The control cabinet of a pallet machine is closed on its open long side by a face with a doorway. Forty a year.

The open side is 1,400 mm long and 524 mm high, measured over the outsides of a floor, a top and two ends. The top folds into the ends with a 3.5 mm outside radius. Measured from the face's lower hinge-side corner, the door covers 60 to 1,300 mm along and 29 to 489 mm up. It swings outward and needs 3 mm clearance all round.

Two hinges are screwed on 37.5 mm from the hinge-side end, with M5 screws at heights of 89, 119, 349 and 379 mm. A steel post behind the face carries the door's weight. A separate frame behind the doorway holds the seal. The cabinet must keep dust out, and stands indoors.

The post takes the door's weight and another frame holds the seal, so the face only has to close the cabinet and surround the door. A flat sheet of 1.52 mm DC01 is enough. It is laser-cut and needs no folds.

The sheet is 1,400 x 524 mm and covers the edges of floor, top and ends, so it can be welded round its rim against dust. Its two upper corners have the top's 3.5 mm radius and follow the folded outline.

The doorway is 1,246 x 466 mm, which gives the door 3 mm on every side, with 3 mm corner radii. It leaves strips of 26 mm below, 32 mm above, 57 mm at the hinges and 97 mm at the far end. The narrow strips are stiffened by the welded neighbours.

Four 5.5 mm holes pass the hinge screws. The cabinet is powder coated after welding.

The model, in CadQuery:

```python
"""Box face.

The origin is the middle of the cabinet's underside. x runs from the face into the cabinet, y from the hinge-side end to the far end, z up.
The face's lower hinge-side corner, from which the brief measures, lies at (-250, -700, 0).
"""

import cadquery as cq

THIN = 1.52
THICK = 15.88
BEND_R = {THIN: 2}
CLEAR = {5: 5.5}
GUIDEWAY_TOP = 36
PAD_T = 10
RAIL_TOP = 198
SHOE_PAD = (70, 200, 6)
DECK = RAIL_TOP + PAD_T + GUIDEWAY_TOP + SHOE_PAD[2]  # underside of the plates that the cabinet stands on, from the site's floor
SHOE_TOP = DECK + THICK
BOX_X, BOX_Y, BOX_Z = (-2280, -1780), (900, 2300), (SHOE_TOP, 790)
DOOR_Y = (960, 2200)
DOOR_Z = (295, 755)
DOOR_GAP = 3
HINGE_ZS = (370, 630)
HINGE_SCREW_AT = 21
HINGE_SCREW_SPAN = 30


def middle(ends):
    return (ends[0] + ends[1]) / 2


def length(ends):
    return ends[1] - ends[0]


def pair(span, about=0):
    return (about - span / 2, about + span / 2)


def setback(t):
    return t + BEND_R[t]


BOX_W, BOX_L, BOX_H = length(BOX_X), length(BOX_Y), length(BOX_Z)
HINGE_Y = DOOR_Y[0] - DOOR_GAP / 2
DOORWAY = (length(DOOR_Y) + 2 * DOOR_GAP, length(DOOR_Z) + 2 * DOOR_GAP)


def in_box(points):
    """Points (y, z) on the face, from the middle of the cabinet's underside."""
    return [(y - middle(BOX_Y), z - BOX_Z[0]) for y, z in points]


hinge_screws = [(HINGE_Y - HINGE_SCREW_AT, z) for hinge in HINGE_ZS for z in pair(HINGE_SCREW_SPAN, hinge)]

outside = cq.Workplane("YZ", origin=(-BOX_W / 2, 0, 0))

doorway = (
    outside.pushPoints(in_box([(middle(DOOR_Y), middle(DOOR_Z))]))
    .rect(*DOORWAY)
    .extrude(THIN)
    .edges("|X")
    .fillet(DOOR_GAP)
)

face = (
    outside.center(0, BOX_H / 2)
    .rect(BOX_L, BOX_H)
    .extrude(THIN)
    .edges("|X and >Z")
    .fillet(setback(THIN))
    .cut(doorway)
)

screw_holes = outside.pushPoints(in_box(hinge_screws)).circle(CLEAR[5] / 2).extrude(THIN)

result = face.cut(screw_holes)
```
